The slider of our roughness instrument travels 106 mm along a lapped steel rail, 30 mm square, beside a grinding shop. At each end of the slider a 3 mm felt sweeps the rail's top and both sides, overlapping them by 0.6 mm. Design the piece that holds the felt against the slider's end.

Sizes from the rail's axis:
- M3 threads in the slider's end: 20.5 mm to each side, 8 mm up. Each carries a sleeve, 5 mm across and 2.5 mm long, that sets the felt's squeeze.
- Slider's end: 26 mm each way.
- Rubber buffer, 10 mm across: meets the slider 22 mm to the rear, 21 mm up. The end block then stands 8 mm off.

A knock can shift the slider 0.5 mm sideways, and no metal may touch the lapped faces. The piece goes on from above, with the slider already round the rail. We need 240 a year, two per machine.

The felt needs an even squeeze round three sides of the rail, from something that never touches it. A flat plate does that. It is laser-cut from 1 mm stainless steel, which needs no coating against rust, and tumbled to take off the burrs.

The plate is an upside-down U, open below so that it drops over the rail. Its opening clears the rail by 1 mm at the top and sides. After a 0.5 mm knock, 0.5 mm is still left, while the felt reaches 1.6 mm past the metal to do the wiping.

The legs are 9 mm wide with the 3.4 mm screw holes in their middle. These holes are smaller than the 5 mm sleeves, so the plate stops on the sleeves and squeezes the felt to 2.5 mm.

A square upper corner would lie under the buffer. The slanted shoulder passes it with 0.4 mm to spare. Both shoulders are cut, so the plate fits either end, either way round.

CAD program (CadQuery, mm):

```python
"""Wiper plate."""

import cadquery as cq

CLEARANCE = {1.6: 1.8, 2: 2.4, 2.5: 2.9, 3: 3.4, 4: 4.5, 5: 5.5, 6: 6.6, 10: 12}

DATUM = 30
WIPER_PLATE_T, WIPER_HOLES = 1, [(-20.5, 8), (20.5, 8)]  # felt wipers

gap = 1
hole = CLEARANCE[3]
thickness = WIPER_PLATE_T

inner, foot = DATUM / 2 + gap, -DATUM / 2
half = [(25, foot), (25, 11.5), (13.5, 21)]

frame = (
    cq.Workplane("XY")
    .polyline(half + [(-u, v) for u, v in half[::-1]])
    .close()
    .extrude(thickness)
    .edges("|Z")
    .fillet(2)
    .faces(">Z")
    .workplane(origin=(0, 0, 0))
    .moveTo(-inner, foot)
    .rect(2 * inner, inner - foot, centered=False)
    .cutThruAll()
    .pushPoints(WIPER_HOLES)
    .hole(hole)
)

result = frame
```
